Where a robot cat's neck post leaves its back, it needs an upper bearing and an end to its turn. Datum: post axis, outside of the back at z 0, angles from the stop lug's middle position.

- The back is 2 mm thick, with a 24.6 mm hole and three bosses for 2.6 mm tapping screws at radius 15.5, at 0, 120 and 240°.
- The acetal post is 20.0 mm across at z 0 and narrows upward by 0.6° a side.
- A 24 mm sleeve on the post ends at z -4.6. It must catch under this part when the cat, up to 1.5 kg, is lifted by its head.
- The yoke on the post has its underside at z 6.0, and must land here when someone leans on the head.
- The yoke's lug is 4 mm wide, at radius 14 to 17, with its foot at z 5.4. Stop it between 36 and 40° each way.
- Side load at the bearing: 134 N, from a 90 N pull on the nose. A push on the snout brings 2.1 N m against a stop.
- Yearly need: 30,000.

Bearing, stops and landing faces all centre on the post, so one ABS moulding carries them, and acetal on ABS needs no bush.

The bore follows the post's taper with 0.2 mm of play on the diameter. It runs from z -4 to z 5.4, so 134 N over roughly 20 x 9 mm is only 0.7 MPa. Its two ends are also the landing faces, each 0.6 mm from the sleeve and the yoke. They stay clear in normal turning and touch only under a lift or a lean.

A 38 mm flange, 2 mm thick, takes the three screws, and a short spigot centres the part in the back's hole.

The stops are two curved blocks, 3.6 mm thick and about 50° long, that rise 5.8 mm from the flange. They meet the lug at 38°. At radius 15.5 mm, 2.1 N m is 135 N, which bends a block's root to about 6 MPa. The screw heads end below the lug's foot, so the lug passes over the one between the stops.

The part in CadQuery (millimetres):

```python
"""Collar. The neck's plain bearing, with the two stops of the turn. The yoke comes down on its top when someone leans on the head.

The outside of the back, z 0 in the brief, lies at z 96 here."""

import math
import cadquery as cq

TURN_RANGE = 35
WALL = 2
DRAFT = 1
PEG_DRAFT = 0.6
CLEAR = 2.9
PLAY = 0.2
SHELL_TOP = 96


def polar(r, degrees):
    return r * math.cos(math.radians(degrees)), r * math.sin(math.radians(degrees))


POST_D = 20
COLLAR_D, COLLAR_TOP, COLLAR_FLANGE, COLLAR_SCREWS = 24.4, 101.4, 38, [polar(15.5, way) for way in (0, 120, 240)]
LUG_W, STOP_PAST, STOP_ARC, STOP_TOP = 4, 3, 55, 103.8  # the stops stand STOP_PAST degrees beyond the turn

flange = SHELL_TOP + WALL
bottom = SHELL_TOP - 4
slope = math.tan(math.radians(PEG_DRAFT))
lead_in = 0.6  # chamfer at the mouth of the bore
lead_in_top = bottom + lead_in / (1 - slope)  # where the chamfer meets the drafted bore


def post_d(z):
    return POST_D + 2 * (SHELL_TOP - z) * slope


def bore_r(z):
    return (post_d(z) + PLAY) / 2


spigot_r = (COLLAR_D - 0.1) / 2

# the flange, the drafted bearing on both sides of it and the bore for the post
collar = (
    cq.Workplane("XZ")
    .polyline([
        (bore_r(bottom) + lead_in, bottom),
        (spigot_r, bottom),
        (spigot_r + (SHELL_TOP - bottom) * slope, SHELL_TOP),
        (COLLAR_FLANGE / 2, SHELL_TOP),
        (COLLAR_FLANGE / 2, flange),
        (COLLAR_D / 2 + (COLLAR_TOP - flange) * slope, flange),
        (COLLAR_D / 2, COLLAR_TOP),
        (bore_r(COLLAR_TOP), COLLAR_TOP),
        (bore_r(lead_in_top), lead_in_top),
    ])
    .close()
    .revolve(360, (0, 0), (0, 1))
)

screws = (
    cq.Workplane("XY", origin=(0, 0, SHELL_TOP))
    .pushPoints(COLLAR_SCREWS)
    .circle(CLEAR / 2)
    .extrude(WALL)
)

# one stop; the other is its mirror image
sector = [(0, LUG_W / 2), (30, LUG_W / 2), polar(30, STOP_ARC), (0, LUG_W / 2)]
stop = (
    cq.Workplane("XY", origin=(0, 0, flange))
    .placeSketch(cq.Sketch().circle(17.6).circle(14, mode="s").polygon(sector, mode="i"))
    .extrude(STOP_TOP - flange, taper=DRAFT)
    .rotate((0, 0, 0), (0, 0, 1), TURN_RANGE + STOP_PAST)
)

result = collar.cut(screws).union(stop).union(stop.mirror("XZ"))
```
